A motor drive makes its low voltages with a small flyback transformer, fed from a 311 V DC bus. Design the winding on the bus side.

Positions are from the bobbin tube's axis (x to the right, y to the rear) and the circuit board's top.
- Tube: 9.2 mm square, corners rounded 0.8 mm. Flanges at heights 6.7 and 17.0 mm.
- Room on the tube: 1.8 mm deep on the left and right, 2.5 mm at front and rear. Tape and two more windings follow outside.
- Core: middle leg 40.3 mm², total air gap 0.5 mm.
- Inductance: at least 1.2 mH.
- Duty: 150 V and 0.12 A rms at 60 kHz.
- Start on the pin at (0, -6.25), finish on the pin at (-5, -6.25). Both pins are 0.8 mm in diameter.
- Ends pass down through slots 2.5 mm wide at x = 2.5 and -2.5, from y = -4.75 to -7.4.
- The base's underside is 1.8 mm above the board. Joints fit below it and stay 0.5 mm off the board.
- 20,000 a year.

Inductance sets the turns. With a 0.5 mm gap and a 40.3 mm² leg, 1.2 mH needs √(0.0012 × 0.0005 / (µ0 × 40.3e-6)) = 109 turns, so I wind 110.

The wire is enamelled copper, 0.28 mm in diameter. It carries 0.12 / 0.062 = 2 A/mm², which is light. At 60 kHz current sinks about 0.27 mm into copper, so the whole section of this wire conducts.

At most 36 turns fit side by side in 10.3 mm, so 110 take four layers. Bare, these are 1.12 mm deep; I allow 1.4 mm at the tube's corners for enamel and crossings. Between corners the wire bows outward, by about 0.1 mm at the sides and 0.4 mm at front and rear, which the room allows.

Each end runs down its own slot, turns under the base and wraps its pin twice before soldering. The two turns are 0.56 mm high and stay 1.1 mm above the board.

The model, in build123d:

```python
"""Primary winding. The origin is on the tube's axis, at the lower flange's face: 6.7 above the circuit board's top."""

from collections import namedtuple
from build123d import *

def row(count, pitch, y=0, x=0):
    """Evenly spaced points along x, centred on (x, y)."""
    return [(x + (k - (count - 1) / 2) * pitch, y) for k in range(count)]


CORE_H = 9.9
CORE_BACK = 3.2
CORE_Z = 12.1  # where the halves meet
WINDOW_H = CORE_H - CORE_BACK
BOBBIN_TUBE = 9.2
TUBE_R = 0.8
BOBBIN_ROOT_R = 0.3
FLANGE_T = 1.3
Rail = namedtuple("Rail", "inner slots pins outer")  # y of its faces, its slots' two ends and its pins
MAINS_RAIL = Rail(-3.4, (-4.75, -7.4), -6.25, -8.8)
CONTROL_RAIL = Rail(4.7, (6.1, 14), 11.25, 12.9)
RAILS = (MAINS_RAIL, CONTROL_RAIL)
FOOT_H = 1.8
COIL_Z, COIL_H = CORE_Z - WINDOW_H + FLANGE_T, 10.3  # the bobbin is 0.5 shorter than the window, so that the halves always meet
COIL_LAYERS = {"primary": 1.4, "inner barrier": 0.3, "gate": 0.7, "outer barrier": 0.3, "control": 0.8, "tape": 0.2}  # at the tube's corners, where the turns lie tight
COIL_BUILD = sum(COIL_LAYERS.values())
COIL_BOW_X, COIL_BOW_Y = 0.3, 1.1  # how far the last turns bulge between the corners
COIL_SHOULDER = 0.7  # the outer tape rounds in over the top turn, under the flange
WINDINGS = {  # rms volts and amps
    "primary": {"turns": 110, "wire": 0.28, "cover": "enamel", "volts": 150, "amps": 0.12},
    "gate": {"turns": 18, "wire": 0.45, "cover": "enamel", "volts": 24.5, "amps": 0.5},
    "control": {"turns": 14, "wire": 0.5, "cover": "film", "volts": 19, "amps": 0.67},
}
WIRE_COVER_T = {"enamel": 0, "film": 0.1}
WIRE_BEND = 0.5
WIRE_ENDS = {  # all are wound the same way; bobbin pin of start and finish: where the end leaves the winding and runs down a slot to it
    "primary": {3: (1.8, -5.2), 2: (-2.5, -5.7)},
    "gate": {4: (3, -6.85), 5: (6.5, -5)},
    "control": {7: (-2.9, 8.3), 6: (-6.65, 6.5)},
}
BOBBIN_PIN_D = 0.8
BOBBIN_PITCH = 5
BOBBIN_PINS = [pin for rail in RAILS for pin in row(5, BOBBIN_PITCH, rail.pins)]


def coil_span(name):
    """How far a layer's inside and outside lie from the bobbin's tube."""
    builds, number = list(COIL_LAYERS.values()), list(COIL_LAYERS).index(name)
    return sum(builds[:number]), sum(builds[:number + 1])


def coil_body(build):
    """All that lies inside the coil at this build: tight round the tube's corners, and bulging between them."""
    corner, share, last_wire = BOBBIN_TUBE / 2 - TUBE_R, build / COIL_BUILD, coil_span("control")[1]
    corners = [(-corner, corner), (corner, corner), (corner, -corner), (-corner, -corner)]
    with BuildPart() as body:
        with BuildSketch():
            if build:
                with BuildLine():
                    for start, end, bow in zip(corners, corners[1:] + corners, (COIL_BOW_Y, COIL_BOW_X) * 2):
                        SagittaArc(start, end, share * bow)
                make_face()
            else:
                Rectangle(2 * corner, 2 * corner)
            offset(amount=TUBE_R + build)
        extrude(amount=COIL_H)  # tape is wound as a tube, so the bulge is the same at every height
        if build >= last_wire:
            fillet(body.edges().group_by(Axis.Z)[-1], COIL_SHOULDER)
    return body.part


def coil_layer(name):
    inner, outer = coil_span(name)
    inside, outside = coil_body(inner), coil_body(outer)
    with BuildPart() as layer:
        add(outside)
        add(inside, mode=Mode.SUBTRACT)
        if not inner:  # the first layer follows the tube's rounded roots
            fillet([edge for face in layer.faces().filter_by(Axis.Z) for edge in face.inner_wires()[0].edges()], BOBBIN_ROOT_R)
    return layer.part


name = "primary"

layer, wire = coil_layer(name), WINDINGS[name]["wire"]
wrap_z, eye = FOOT_H - 0.1 - wire - COIL_Z, BOBBIN_PIN_D / 2 + 0.02
with BuildPart() as coil:
    add(layer)
    for number, start in WIRE_ENDS[name].items():
        pin = BOBBIN_PINS[number - 1]
        with BuildLine() as way:
            FilletPolyline((*start, 0), (*start, wrap_z), (*pin, wrap_z), radius=WIRE_BEND)
        with BuildSketch(), Locations(start):
            Circle(wire / 2 + WIRE_COVER_T[WINDINGS[name]["cover"]])
        sweep(path=way.line)
        with Locations((*pin, wrap_z)):
            Cylinder(eye + wire, 2 * wire)
            Cylinder(eye, 2 * wire, mode=Mode.SUBTRACT)

result = coil.part
```
